Two small solenoid valves have to hang from one rail of a liquid dosing station, one on each side of it. You are designing the piece between them and the rail.

The rail is a 20 mm square slotted profile with its 6 mm slot facing up, and the piece lies on top. Each valve is a cylinder 25.4 mm across and 60 mm long, weighs about 0.15 kg, and has a flat upper face with no fixing holes. The valves' axes are 49 mm either side of the rail's middle, and their upper faces are level with the rail's top. The next pair is 108 mm along the rail.

An elbow may knock any point of the piece downward with 50 N. Drips of dilute salt solution are normal. Yearly need: six.

The valves offer nothing to screw into, so each is strapped: a cable tie runs over the piece and down round the valve's end. A flat plate does this. I rout it from 3 mm phenolic laminate, which is stiff, doesn't mind the drips and needs no coating.

The plate is 163 mm long, so it reaches 81.5 mm from the rail's middle and backs each valve's whole face. At 40 mm it is wider than the valve, so the tie's legs spread and steady the valve sideways.

The worst knock is at the end, 71.5 mm out from the rail's edge: 50 x 71.5 / 60 mm³ = 60 MPa, against 100 MPa or more for this laminate.

One M3 screw through a 3.4 mm hole in the middle goes to a nut in the slot. Only friction then keeps the plate square, but it can be lined up by hand. Four 2.5 mm holes stay spare.

The model, in OpenSCAD:

```openscad
// Valve plate.

$fn = 96;

clear_m3 = 3.4;
plate_length = 163;
plate_width = 40;
plate_thick = 3;
plate_spare_hole = 2.5;
plate_spare_holes = [17, 111];
eps = 0.01;

module hole(d) {
    translate([0, 0, -eps])
        cylinder(d = d, h = plate_thick + 2 * eps);
}

module plate() {
    difference() {
        translate([-plate_width / 2, -plate_length / 2, 0])
            cube([plate_width, plate_length, plate_thick]);
        hole(clear_m3);
        for (x = [-1, 1], y = [-1, 1])
            translate([x * plate_spare_holes[0] / 2, y * plate_spare_holes[1] / 2, 0])
                hole(plate_spare_hole);
    }
}

plate();
```
